- One corner of a drone's guard: holds a flood lamp, a corner lamp and two cage sockets.
- Datum: flood lamp's centre on the front face; x outboard, y outward, z up; mm.
- Arm top: z -22, axis at 40 degrees. Slot 7 x 12 at (76.0, -63.8); M3 screw from below at (92.5, -50.0).
- Two 6.35 posts, bonded here, stand on the arm at (86.0, -55.5) and (99.0, -44.5). A fitting rests on them, underside z 16; don't carry it.
- Guard wall, 1.5 thick, arrives at 40 degrees: M3 at (-64.7, -10.0), z -16 and 6.
- Cage sockets: M3 from below at (-46, -11) and (47, -11), seat z 25; 55 N down each.
- Flood bezel: plug 85.5 x 27.5, flange 94 x 36. The lamp's finned heat sink, 75.4 x 30, lies behind the face, from y -3 to -16.5; keep clear of it.
- Corner lamp: 23 round, face centre (82.7, -19.8, -4), facing 45 degrees outboard.
- Flood lead tied near (-13, -8, -21).
- Rotor: radius 89 about (-3.6, -130.7).
- Wet; 80 a year.

Walls at three angles, lamp seats and lugs meet here, and 80 a year pay for no mould. Sintered PA12 makes them in one piece.

The front face is 3 mm thick with an 86 x 28 mm window, 0.25 mm clear of the bezel's plug. The corner wing is 1.8 mm, with a 27 mm cup for the round lamp. Behind the guard wall's end lies a 2.5 mm flange with two bossed inserts.

Two lugs, each 2.5 mm thick, hold the posts in 6.6 mm bores that leave room for epoxy. The upper lug stops 0.4 mm below the fitting, so the posts carry the bolts' clamping force and the nylon doesn't. A 6.75 mm peg in the arm's slot and one screw locate the holder.

Each socket pad stands on a knee 10 mm wide, which deepens from 5 mm to 9.5 at the face. Where it begins to deepen, 55 N x 3.5 mm / 42 mm³ = 4.6 MPa. A small eye on the lower edge takes the lead's tie.

CAD program (build123d, mm):

```python
"""Lamp holder right. The guard's front face, its corner wing and the lugs into which the corner posts are bonded. A peg and a screw hold it on the arm. Origin: middle of the lamp."""

from math import cos, radians, sin
from build123d import *

Y = Vector(0, 1, 0)
Z = Vector(0, 0, 1)
UP = (Align.CENTER, Align.CENTER, Align.MIN)
CUT = Mode.SUBTRACT
M3_CLEAR = 3.4
INSERT_D = 4
INSERT_HOLE = 6.5
LEAD_IN = 0.5
ROD_BORE = 4.3
SOCKET_D = 9
ARM_ANGLE = 40
ARM_Z = 114
ARM_T = 5
ARM_TOP = ARM_Z + ARM_T
POSTS = (312, 329)
POST_BORE = 6.6
LUG_DROP = 0.4
HOLDER_SCREW = sum(POSTS) / 2
HOLDER_PEG = 301
TIP_SLOT_W = 7
NOSE_Y = 192
GUARD_Y, GUARD_T, GUARD_TOP, PANEL_TOP, PANEL_END, WING_L, WING_T, LUG_T = 256, 3, 157, 163, 206, 58, 1.8, 2.5
WALL_ANGLE, WALL_X, WALL_L, WALL_T, WALL_FLANGE, WALL_LAP = 40, 24, 92, 1.5, 2.5, 15
WALL_SCREWS, WALL_SCREW_Z = (8, 84), (125, 147)
LAMP_X = 153
LAMP_Z = 141
LAMP_WINDOW = (86, 28)
LEAD_EYE_X, LEAD_EYE, LEAD_EYE_BAR = 140, (8, 6.5), 3  # the flood lead is tied to an eye under the fins
ROUND_LAMP_D, CUP_D, CUP_H, CORNER_LAMP_AT, CORNER_LAMP_Z = 23, 27, 7, 35, 137
LAMP_BOARD_T = 1.2
PAD_TOP, PAD_T, PAD_Y, PAD_X = 166, 5, 245, (107, 200)


def polar(r, angle, z=0):
    return Vector(r * cos(radians(angle)), r * sin(radians(angle)), z)


def on_arm(r, z=0, across=0):
    return polar(r, ARM_ANGLE, z) + polar(across, ARM_ANGLE + 90)


def on_wall(s, z=0, depth=0):
    """A point s along the guard wall from the nose, and depth behind its outer face."""
    return Vector(WALL_X, NOSE_Y, z) + polar(s, WALL_ANGLE) + polar(depth, WALL_ANGLE - 90)


def on_wing(s, z=0, depth=0):
    return Vector(PANEL_END, GUARD_Y, z) + polar(s, -45) + polar(depth, -135)


LAMP_AT = Vector(LAMP_X, GUARD_Y, LAMP_Z)
LEAD_EYE_AT = Vector(LEAD_EYE_X, GUARD_Y - GUARD_T, ARM_TOP + LUG_T / 2)


def barrel(start, way, d, a, b, mode=Mode.ADD):
    """A cylinder on the line through start, from a to b along way."""
    with Locations(Plane(start + way * a, z_dir=way)):
        Cylinder(d / 2, b - a, align=UP, mode=mode)


def taper(start, way, d0, d1, a, b, mode=Mode.ADD):
    with Locations(Plane(start + way * a, z_dir=way)):
        Cone(d0 / 2, d1 / 2, b - a, align=UP, mode=mode)


def socket(start, way, a, b, d=SOCKET_D):
    """The outside of a socket, with a chamfered mouth at b."""
    barrel(start, way, d, a, b - 0.8)
    taper(start, way, d, d - 1.6, b - 0.8, b)


def bore(start, way, a, b, d=ROD_BORE):
    """A bore with a lead-in at its mouth b."""
    barrel(start, way, d, a, b, CUT)
    taper(start, way, d, d + 2 * LEAD_IN, b - LEAD_IN, b, CUT)


def insert_hole(mouth, into, depth=INSERT_HOLE):
    barrel(mouth, into, INSERT_D, 0, depth, CUT)


def web(corners, thick):
    extrude(Face(Wire.make_polygon(corners)), thick / 2, both=True)


def prism(corners, height, mode=Mode.ADD):
    extrude(Face(Wire.make_polygon(corners)), height, dir=Z, mode=mode)


def link(a, b, normal, width, start, end, mode=Mode.ADD):
    """A bar with round ends from a to b, from start to end along normal."""
    with BuildSketch(Plane((a + b) / 2 + normal * start, x_dir=b - a, z_dir=normal)) as bar:
        SlotCenterToCenter((b - a).length, width)
    extrude(bar.sketch, end - start, dir=normal, mode=mode)


def lamp_seat(face, outline, window):
    """The recess for a small lamp's board, and the opening behind it for its leads."""
    with Locations(face):
        for size, depth in ((outline, LAMP_BOARD_T), (window[:-1], window[-1])):
            if len(size) == 1:
                Cylinder(size[0] / 2, 2 * depth, mode=CUT)
            else:
                Box(*size, 2 * depth, mode=CUT)


ROUND_SEAT = (ROUND_LAMP_D + 0.4,)
CORNER_FACE = Plane(on_wing(CORNER_LAMP_AT, CORNER_LAMP_Z, -CUP_H), z_dir=polar(1, 45))
WALL_END = (GUARD_Y - NOSE_Y) / sin(radians(WALL_ANGLE))

here = lambda p: p - LAMP_AT
corner, behind, inward = on_wall(WALL_END, ARM_TOP), WALL_T + WALL_FLANGE, polar(1, WALL_ANGLE - 90)
with BuildPart() as holder:
    prism([here(p) for p in (corner, corner - Y * GUARD_T, on_wing(0, ARM_TOP) - Y * GUARD_T, on_wing(0, ARM_TOP))], PANEL_TOP - ARM_TOP)
    flange = [(WALL_END, 0), (WALL_L + 0.2, 0), (WALL_L + 0.2, WALL_T), (WALL_L - WALL_LAP, WALL_T), (WALL_L - WALL_LAP, behind), (WALL_END + 2, behind), (WALL_END + 2, 3)]
    prism([here(on_wall(s, ARM_TOP, depth)) for s, depth in flange], GUARD_TOP - ARM_TOP)
    web([here(on_wall(s, z, WALL_T + WALL_FLANGE / 2)) for s, z in ((WALL_L - WALL_LAP, GUARD_TOP - 1), (WALL_END, GUARD_TOP - 1), (WALL_END, PAD_TOP), (WALL_L + 2, PAD_TOP), (WALL_L - WALL_LAP, GUARD_TOP))], WALL_FLANGE)
    prism([here(on_wing(s, ARM_TOP, depth)) for s, depth in ((0, 0), (WING_L, 0), (WING_L, WING_T), (0, WING_T))], GUARD_TOP - ARM_TOP)
    for z, start in ((ARM_TOP, HOLDER_PEG), (GUARD_TOP - LUG_DROP - LUG_T, POSTS[0])):
        link(here(on_arm(start, z)), here(on_arm(POSTS[1], z)), Z, 11, 0, LUG_T)
        prism([here(p) for p in (on_arm(POSTS[0], z), on_arm(POSTS[1], z), on_wing(WING_L - 1, z, 1), on_wing(WING_L - 22, z, 1))], LUG_T)
    socket(here(on_arm(HOLDER_PEG, ARM_TOP)), -Z, 0, 3, TIP_SLOT_W - 0.25)
    barrel(here(on_arm(HOLDER_SCREW, ARM_TOP)), Z, 8, 0, INSERT_HOLE)
    insert_hole(here(on_arm(HOLDER_SCREW, ARM_TOP)), Z)
    for x in PAD_X:
        under = PAD_TOP - PAD_T
        knee = [(PAD_Y, PAD_TOP), (PAD_Y, under), (PAD_Y + 3.5, under), (GUARD_Y - GUARD_T + 0.5, under - 4.5), (GUARD_Y - 0.5, under - 4.5), (GUARD_Y - 0.5, PAD_TOP)]
        web([here(Vector(x, y, z)) for y, z in knee], 10)
        barrel(here(Vector(x, PAD_Y, PAD_TOP)), -Z, 10, 0, PAD_T)
        barrel(here(Vector(x, PAD_Y, PAD_TOP)), -Z, M3_CLEAR, 0, PAD_T, CUT)
    with Locations(here(LEAD_EYE_AT)):
        Box(*LEAD_EYE, LUG_T, align=(Align.CENTER, Align.MAX, Align.CENTER))
        Box(M3_CLEAR, LEAD_EYE[1] - LEAD_EYE_BAR, LUG_T, align=(Align.CENTER, Align.MAX, Align.CENTER), mode=CUT)
    face = Plane(here(CORNER_FACE.origin), z_dir=CORNER_FACE.z_dir)
    barrel(face.origin, -face.z_dir, CUP_D, 0, CUP_H + 1)
    lamp_seat(face, ROUND_SEAT, (ROUND_LAMP_D - 5, CUP_H + 1))
    barrel(face.origin, -face.z_dir, 4, 0, CUP_H + WING_T, CUT)
    with BuildSketch(Plane.XZ):
        RectangleRounded(*LAMP_WINDOW, 1)
    extrude(amount=GUARD_T, mode=CUT)
    for r in POSTS:
        bore(here(on_arm(r)), Z, ARM_TOP, GUARD_TOP - LUG_DROP, POST_BORE)
    for z in WALL_SCREW_Z:
        barrel(here(on_wall(WALL_SCREWS[1], z, WALL_T)), inward, 8.4, 0, INSERT_HOLE)
        insert_hole(here(on_wall(WALL_SCREWS[1], z, WALL_T)), inward)

result = holder.part
```
